Job: give the driven wheels of a light floor robot their grip on tiles, wood and vinyl. Datum: the wheel's axis, 10 mm above the floor, and its mid-plane.

It sits on a plastic rim of 11 mm diameter, 4 wide, with a ridge 0.3 high round its middle, and should hold there without glue. A wall stands 2.5 mm inboard of the mid-plane, and the axle floats endwise by 0.2 either way. Ribs pass 10.8 mm above the axis.

The pair of wheels also swivels about an upright axis, 12.5 mm inboard, inside a round opening of 37.4 mm diameter at axle height. When the robot is blocked, the tyres scrub sideways.

Each carries about 1.4 N, pulls with about 1 N, and briefly takes 80 N when someone leans on the robot. Required: 600,000 a year, two to a robot.

Grip matters most here, as the tyre has only 1.4 N of weight to work with. Natural rubber grips smooth floors well and stands scrubbing, so I take it over a moulded thermoplastic.

The axle's height gives the outside diameter, 20 mm. Stretched over the rim, the ring grows to about 20.2, which leaves about 0.7 under the ribs. At 4 mm wide, the tyre keeps 0.5 from the wall, or 0.3 when the axle has floated toward it, and its outer corner swivels at a radius of at most 17.6 mm, against 18.7 in the opening.

The bore is 10.56, 4% under the rim, so the ring holds by its own tension and closes over the ridge. It needs no groove and fits either way round.

Both tread edges are rounded by 1.5 mm. They slide over joints in the floor when the wheel is dragged sideways, where a sharp edge would catch. The ring is pressed and cured in a mould that parts in the middle of the tread.

CAD program (OpenSCAD, mm):

```openscad
// Tyre.

$fn = 96;

TYRE_D = 20;
TYRE_W = 4;
RIM_D = 11;
SHOULDER_R = 1.5;

half = TYRE_W / 2;
bore = 0.96 * RIM_D / 2;

// The tyre's section as (radius, z), with its outer corners rounded.
module profile() {
    translate([bore, -half])
        square([TYRE_D / 2 - SHOULDER_R - bore, TYRE_W]);
    hull()
        for (z = [-1, 1])
            translate([TYRE_D / 2 - SHOULDER_R, z * (half - SHOULDER_R)])
                circle(SHOULDER_R);
}

rotate_extrude()
    profile();
```
